- Stops a flush cupboard door in line with its frame.
- Datum: left post's front face y 0, backward positive; its face toward the opening x 0, inward positive; opening's lower edge z 0.
- Post: a flat face, 48 deep, free to glue to.
- Shut door: its flat back runs from y 16.7 at x 0 to y 15.0 at x 12, a slope of 8.4°. Its free edge is at x 4.1 and it spans z 2–351.
- The washer of the door's handle comes within 20 mm of the post.
- Opening height 353. A shelf begins at y 48.5.
- Load: a hand pressing the door shut, some tens of newtons.
- Red-brown, seen when the door is open; 200 a year.

The door should land on a face, not on an edge, so the front of this cherry strip is bevelled to the same 8.4° as the door's back.

It is 12 wide. The door's edge starts 4.1 from the post, so 7.9 mm of the strip lies behind the door, and about 8 mm remains to the handle's washer. From the sloping face it runs back to y 30, which gives a glue face 13 deep on the post and stays clear of the shelf.

The strip is as long as the door, 349, so the contact runs its full height. One section along the whole length means it can be bevelled as long stock and simply cut off. Glue alone holds it: the door pushes along a joint of some 4,600 mm².

The model, in CadQuery:

```python
"""Door stop. Here z = 0 is its foot, 2 above the opening's lower edge."""

from math import asin, degrees, radians, tan
import cadquery as cq

WIDTH = 400
POST = 48
HALF = WIDTH / 2 - POST  # half of the opening
BOW = 16
BOW_R = (HALF**2 + BOW**2) / (2 * BOW)
BOW_Y = BOW_R - BOW  # centre of the bow
CASE_Z = 242  # underside of the case
MIDDLE_Z = 642
BOTTOM_H = 47
SILL_Z = CASE_Z + BOTTOM_H
DOOR_GAP = 2
DOOR_H = MIDDLE_Z - SILL_Z - 2 * DOOR_GAP
DOOR_T = 18
FIELD_X = 107
FIELD_A = degrees(asin(FIELD_X / BOW_R))
DOOR_STOP_W, DOOR_STOP_Y = 12, 30


def on_bow(angle, depth=0, z=0):
    """A place on the bowed face: x along it, y into the wood."""
    return cq.Location((0, BOW_Y, z), (0, 0, 1), angle) * cq.Location((0, depth - BOW_R, 0))


HEEL_X, HEEL_Y, _ = on_bow(FIELD_A, DOOR_T).toTuple()[0]
STOP_FACE = [(x, HEEL_Y + (HALF - x - HEEL_X) * tan(radians(FIELD_A))) for x in (0, DOOR_STOP_W)]  # bevelled to the stile's back
STOP_SECTION = [*STOP_FACE, (DOOR_STOP_W, DOOR_STOP_Y), (0, DOOR_STOP_Y)]

stop = cq.Workplane("XY").polyline(STOP_SECTION).close().extrude(DOOR_H)

result = stop
```
